We need the ring that closes the stern of a small swimming toy and holds its shaft seal. Datum: the hull's rear shoulder, X aft, on the shaft's axis. The shoulder's outline is an oval 11.4 mm high and 11.2 mm wide, centred 0.5 mm below the axis; carry its surface on smoothly. A spigot 8 mm across stands 1.3 mm aft of the shoulder, with a flat 3.6 mm above the axis.

The seal lies from X 1.3 to 3.5 and wants a 6.2 mm seat without any seam. A rigid ring inside it, 5.1 mm across, needs a stop at X 3.5. The tail's neck, 2.4 to 2.8 mm thick, passes through and swings 15° each way about X 1.65. The tail widens at X 5.8 and its edge swings forward to X 4.75, so end before that.

It lives in bath water at up to 15 kPa and must hold a 70 N pull aft. 500,000 a year.

The seal decides the form: a seam across its seat would leak, so this is one closed ring, injection moulded in ABS, which cements well to a plastic hull and takes paint.

The front socket follows the spigot with 0.05 mm of room, and its flat sets the ring upright. Gripping about 25 mm² of the spigot, the cement sees 70 / 25 = 2.8 MPa, before the shoulder's face helps. Behind the socket a cone from 6.8 to 6.2 mm leads the seal in without cutting it.

At X 3.5 the bore steps down to 4.4 mm. That leaves a 0.9 mm ledge, which stops the seal's rigid ring. From there the hole flares toward 5.1 mm to clear the swinging neck. The ring ends at X 4.4, short of the tail, and its outside tapers from the hull's oval to 6 mm across.

The part in FreeCAD (millimetres):

```python
"""Collar. A ring in one piece, so that no seam crosses the seal's seat.

X runs aft from the hull's snout here, so the rear shoulder, the datum, lies at X = 55.8.
"""

import math
import FreeCAD as App
import Part
from FreeCAD import Vector

DRAFT = 1
LEAD_IN = 0.3
COLLAR = [
    (55.8, 5.2, 55.8, -6.2, 5.6, 0.5, 2, 2),
    (57.4, 4.8, 57.4, -5.4, 5.1, 0.5, 2, 2),
    (58.7, 4.6, 58.7, -4.9, 4.7, 0.5, 2, 2),
    (59.5, 4.1, 59.5, -4.2, 4, 0.5, 2, 2),
    (60.2, 3, 60.2, -3, 3, 0.5, 2, 2),
]
SEAL_FRONT = 57.1
SEAL_SEAT_D = 6.2
SEAL_LENGTH = 2.2
OUTER_FLARE = (4.4, 5.1)
SPIGOT_D, SPIGOT_FLAT, SPIGOT_GAP = 8, 3.6, 0.05  # the shells' end, in the collar; the flat sets the collar upright
SHELL_END = COLLAR[0][0]
COLLAR_END = COLLAR[-1][0]
SEAL_BACK = SEAL_FRONT + SEAL_LENGTH


def running(lengths):
    """The running total of the lengths, from 0."""
    marks = [0]
    for length in lengths:
        marks.append(marks[-1] + length)
    return marks


def faired(rows, step):
    """Rows at close steps on a fair curve through the given ones; step is the widest spacing."""
    spans = [math.dist(a[:5], b[:5]) for a, b in zip(rows, rows[1:])]
    rates = [[(v - u) / h for u, v in zip(a, b)] for a, b, h in zip(rows, rows[1:], spans)]
    inner = [[(p * k + q * h) / (h + k) for p, q in zip(a, b)] for a, b, h, k in zip(rates, rates[1:], spans, spans[1:])]
    slopes = [[2 * p - q for p, q in zip(rates[0], inner[0])], *inner, [2 * p - q for p, q in zip(rates[-1], inner[-1])]]
    marks = running(spans)

    def row_at(s):
        k = min(sum(m <= s for m in marks), len(spans)) - 1
        t, h = (s - marks[k]) / spans[k], spans[k]
        return [(1 + 2 * t) * (1 - t) ** 2 * a + t * (1 - t) ** 2 * h * p + t * t * (3 - 2 * t) * b + t * t * (t - 1) * h * q
                for a, b, p, q in zip(rows[k], rows[k + 1], slopes[k], slopes[k + 1])]

    steps = math.ceil(marks[-1] / step)
    return [row_at(marks[-1] * k / steps) for k in range(steps + 1)]


def half_section(row, count, crowd):
    """Points round the left half of a row, leaning in from the middle plane by the draft; crowd gathers them at its ends."""
    xa, za, xb, zb, half, widest, full_a, full_b = row
    chord, fine = math.hypot(xb - xa, zb - za), []
    for k in range(201):
        turn = math.pi * k / 200
        full, reach = (full_a, -widest) if k < 100 else (full_b, 1 - widest)
        out = math.sin(turn) ** (2 / full) if 0 < k < 200 else 0
        lean = math.tan(math.radians(1.5 * DRAFT)) * half / chord / abs(reach)
        along = widest + reach * (1 - lean * out) * abs(math.cos(turn)) ** (2 / full)
        fine.append(Vector(xa + (xb - xa) * along, -half * out, za + (zb - za) * along))
    run, points = running([(b - a).Length for a, b in zip(fine, fine[1:])]), []
    for k in range(count):
        s = run[-1] * (k / count - crowd * math.sin(math.tau * k / count) / math.tau)
        i = sum(r <= s for r in run) - 1
        points.append(fine[i] + (fine[i + 1] - fine[i]) * ((s - run[i]) / (run[i + 1] - run[i])))
    return points + fine[-1:]


def sculpt(rows, step, count, crowd=0.4):
    """A solid lofted through the rows, the same on +Y as on -Y."""
    curves = []
    for row in faired(rows, step):
        curve = Part.BSplineCurve()
        curve.buildFromPolesMultsKnots(half_section(row, count, crowd), [4] + [1] * (count - 3) + [4], list(range(count - 1)), False, 3)
        curves.append(curve.toShape())
    left = Part.makeLoft([Part.Wire([c]) for c in curves]).Faces[0]
    right = left.mirror(Vector(0, 0, 0), Vector(0, 1, 0))
    ends = [Part.Face(Part.Wire([c, c.mirror(Vector(0, 0, 0), Vector(0, 1, 0))])) for c in (curves[0], curves[-1])]
    shell = Part.Shell([left, right, *ends])
    shell.sewShape()
    return Part.Solid(shell)


def turned(profile):
    """A solid turned about X from points (x, diameter)."""
    points = [Vector(x, d / 2, 0) for x, d in profile]
    face = Part.Face(Part.makePolygon(points + points[:1]))
    return face.revolve(Vector(0, 0, 0), Vector(1, 0, 0), 360)


def spigot(margin):
    """The shells' end within the collar, grown by a margin."""
    radius, flat = SPIGOT_D / 2 + margin, SPIGOT_FLAT + margin
    half = math.sqrt(radius ** 2 - flat ** 2)
    a, b = Vector(SHELL_END, half, flat), Vector(SHELL_END, -half, flat)
    arc = Part.Arc(a, Vector(SHELL_END, 0, -radius), b).toShape()
    length = SEAL_FRONT - SHELL_END + margin
    end = Part.Face(Part.Wire([arc, Part.LineSegment(b, a).toShape()])).extrude(Vector(length, 0, 0))
    return end.makeChamfer(LEAD_IN, [e for e in end.Edges if e.CenterOfMass.x > SHELL_END + length - 0.01])


def collar_bore():
    # The socket for the shells' spigot and the seal's seat, with its lead-in
    mouth = SEAL_FRONT + SPIGOT_GAP
    start = SEAL_FRONT - LEAD_IN  # well inside the socket
    seat = turned([(start, 0), (start, SEAL_SEAT_D + 2 * LEAD_IN), (mouth, SEAL_SEAT_D + 2 * LEAD_IN), (mouth + 1.5 * LEAD_IN, SEAL_SEAT_D),
                   (SEAL_BACK, SEAL_SEAT_D), (SEAL_BACK, 0)])
    return spigot(SPIGOT_GAP).fuse(seat).removeSplitter()


collar = sculpt(COLLAR, 0.3, 40)
collar = collar.cut(collar_bore())
collar = collar.cut(turned([(SEAL_BACK, 0), (SEAL_BACK, OUTER_FLARE[0]), (COLLAR_END + 0.1, OUTER_FLARE[1]), (COLLAR_END + 0.1, 0)]))

result = collar
Part.show(result)
```
